Job: hold the tool changer out beside the machine's column.

The datum is the column's side, a flat 12 mm steel plate. The changer's vertical axis is 311.5 out from it. A steel tube, 88.9 x 5, stands on the arm on that axis, its foot 50 above the arm's middle height. The changer's motor hangs inside the tube, and its cable leaves downward, right through the arm, in press-in grommets for 40 mm holes.

Disc, drive and eight full tool places weigh about 60 kg. They sit 310 above the arm's middle. When the column brakes, they push along the arm with 670 N. The tools must stay where the spindle expects them, so stiffness matters more than weight. Column, arm and tube are joined for good. We need 200 a year.

Weight gives 600 N x 0.31 m = 187 Nm at the column, and braking adds 670 N x 0.31 m = 208 Nm. A 100 x 100 x 5 hollow section with its rounded corners has a modulus of about 54,000 mm³, so the stress is 7 MPa. The size comes from the tube and from stiffness: a 100 wide top carries the 88.9 tube, whose sides reach 4.5 over the rounded corners, where the weld fills a gap of about 1 mm, and the weight bends the arm only about 0.01 mm at the axis.

It is S235, sawn to 366.5 and welded to the column and the tube. The arm runs 55 past the changer's axis, 10.5 beyond the tube, so the weld goes all the way round.

One 40 hole through top and bottom, on the axis, takes the grommets and the cable. It lies away from the column end, where bending is greatest. Painting follows welding.

The model, in FreeCAD:

```python
"""Changer arm. The origin is on the changer's axis, at the arm's middle height; the column's side is at x = -311.5."""

import FreeCAD as App
import Part
from FreeCAD import Vector

DOWN = Vector(0, 0, -1)
WAYS = {"Round": (40, 40, 20), "Console": (32, 32, 16), "Oil": (8, 8, 4), "Trough": (110, 70, 15), "Column": (160, 40, 20), "Carriage": (160, 50, 25), "Box": (156, 100, 12)}  # for cables: long, wide, corner
PORT_D = WAYS["Round"][0]
CHANGER_X = 311.5
CHANGER_ARM = (100, 100, 5, 10)
ARM_END = 55


def rounded_bar(ends, wide, high, corner):
    """A bar along X from one end to the other, with its long edges rounded."""
    bar = Part.makeBox(ends[1] - ends[0], wide, high, Vector(ends[0], -wide / 2, -high / 2))
    long_edges = [e for e in bar.Edges if e.BoundBox.XLength > 1]
    return bar.makeFillet(corner, long_edges)


def hollow(ends, section):
    wide, high, wall, corner = section
    outside = rounded_bar(ends, wide, high, corner)
    inside = rounded_bar(ends, wide - 2 * wall, high - 2 * wall, corner - wall)
    return outside.cut(inside)


def make_changer_arm():
    arm = hollow((-CHANGER_X, ARM_END), CHANGER_ARM)
    port = Part.makeCylinder(PORT_D / 2, CHANGER_ARM[1], Vector(0, 0, CHANGER_ARM[1] / 2), DOWN)  # way for the motor's cable
    return arm.cut(port)


result = make_changer_arm()
Part.show(result)
```
